Smoke from engraving would soon coat a laser's lens, so a removable holder must keep a round glass window, 12.7 mm across and 1 mm thick, below it. Measure down from the heat sink's flat underside. A sleeve with an M14 x 1 outside thread stands out 6 mm there, the last 4 mm of it threaded, and the lens ends level with it. The light leaves the lens at most 6 mm wide and narrows to a point 28 mm down. Screen panels leave 32 mm of width around the holder. Users take it off to clean the glass, so it must be easy to grip or turn, and stray blue light should not be reflected from it. It carries no load. One goes into each of 20,000 machines a year.

The holder is round and threaded, so it is turned from 6061 bar, bored and tapped in one chucking. That keeps thread and window seat in line with the light.

The M14 x 1 thread is 7 mm deep. Below it a 13 mm bore runs on to a ledge 9 mm down, where the window is glued. Its upper face is then 8 mm down, 2 mm clear of the lens. The eye under it is 7 mm wide. The light is about 4 mm wide at the tip, so it passes freely, while most of the glass is shielded.

The outside tapers from 25 mm, which seats broadly on the sink, to 14 mm at the tip, 14 mm down. That leaves half the way to the focus open to view. Fingers get little grip between the panels, so two 1.5 mm holes, 10.5 mm apart in the tip, take a pin spanner. Black anodising cuts reflections.

The model, in CadQuery:

```python
"""Nose. Hangs from z = 0."""

import cadquery as cq

NOSE_THREAD = 14
NOSE_TOP, NOSE_TIP, NOSE_L, NOSE_EYE, NOSE_TAP, NOSE_DRILL = 25, 14, 14, 7, 7, 9
SPANNER_D, SPANNER_DEPTH, SPANNER_SPAN = 1.5, 2.5, 10.5  # holes for a pin spanner in the nose's tip

core = NOSE_THREAD / 2 - 0.5

# The half section (radius, z), turned about the z axis.
body = (
    cq.Workplane("XZ")
    .polyline([
        (NOSE_THREAD / 2, 0), (NOSE_TOP / 2, 0), (NOSE_TOP / 2, -1), (NOSE_TIP / 2, -NOSE_L), (NOSE_EYE / 2, -NOSE_L),
        (NOSE_EYE / 2, -NOSE_DRILL), (core, -NOSE_DRILL), (core, -NOSE_TAP), (NOSE_THREAD / 2, -NOSE_TAP)])
    .close()
    .revolve(360, (0, 0, 0), (0, 1, 0))
)

spanner_holes = (
    cq.Workplane("XY", origin=(0, 0, -NOSE_L))
    .pushPoints([(side * SPANNER_SPAN / 2, 0) for side in (-1, 1)])
    .circle(SPANNER_D / 2)
    .extrude(SPANNER_DEPTH)
)

result = body.cut(spanner_holes)
```
